- One member runs across a machine's floor plinth, between its two side members. It ties them together below the pillars and supports the conveyor's bearers.
- Room between the side members' flat inner faces: 1420 mm. They are 100 high, and all tops must be flush.
- At each end a pillar's seat plate rests on the top, over the outermost 155 mm. Load there: up to 2 kN, acting 80 mm from the end.
- Bearers 150 wide and 100 high butt against its front and rear faces, centred 441.5 mm from each end. Load: up to 500 N at each of the two places.
- The plinth is welded and oven coated as a whole.
- Needed: 60 a year.

Both side members offer flat faces, so the ends are plain square cuts at 1420 mm. There is nothing to mitre.

I take 50 x 100 x 3 tube in S235, standing upright. Its 100 mm height brings the top flush with the sides for the seat plates, and gives the bearers a full face to butt against.

The largest moment lies between the bearers: 2000 x 0.08 + 500 x 0.4415 = 381 N m. With a section modulus of about 20 cm³ that is 19 MPa. The wall could be thinner for strength, but 3 mm is easy to weld.

The side members close both ends, so a 6.6 mm vent in the middle of the underside lets the air out in welding and in the oven.

CAD program (CadQuery, mm):

```python
"""Plinth cross tube, along z from one end, with its top towards +y."""

import cadquery as cq

WALL = 3
PLINTH_HALF = 760
TUBE_W = 50
TUBE_H = 100


def tube(w, h, wall, start, end):
    """Rectangular tube along z, its corners those of EN 10219."""
    r = 2 * wall
    stock = cq.Workplane("XY", origin=(0, 0, start)).rect(w, h).extrude(end - start).edges("|Z").fillet(r)
    bore = (
        cq.Workplane("XY", origin=(0, 0, start))
        .rect(w - 2 * wall, h - 2 * wall)
        .extrude(end - start)
        .edges("|Z")
        .fillet(r - wall)
    )
    return stock.cut(bore)


VENT_D = 6.6
CROSS_L = 2 * (PLINTH_HALF - TUBE_W)


def vent(z, depth):
    """Lets a closed tube breathe in welding and coating."""
    return cq.Workplane("XZ", origin=(0, -depth / 2, z)).circle(VENT_D / 2).extrude(-WALL)


piece = tube(TUBE_W, TUBE_H, WALL, 0, CROSS_L)
piece = piece.cut(vent(CROSS_L / 2, TUBE_H))

result = piece
```
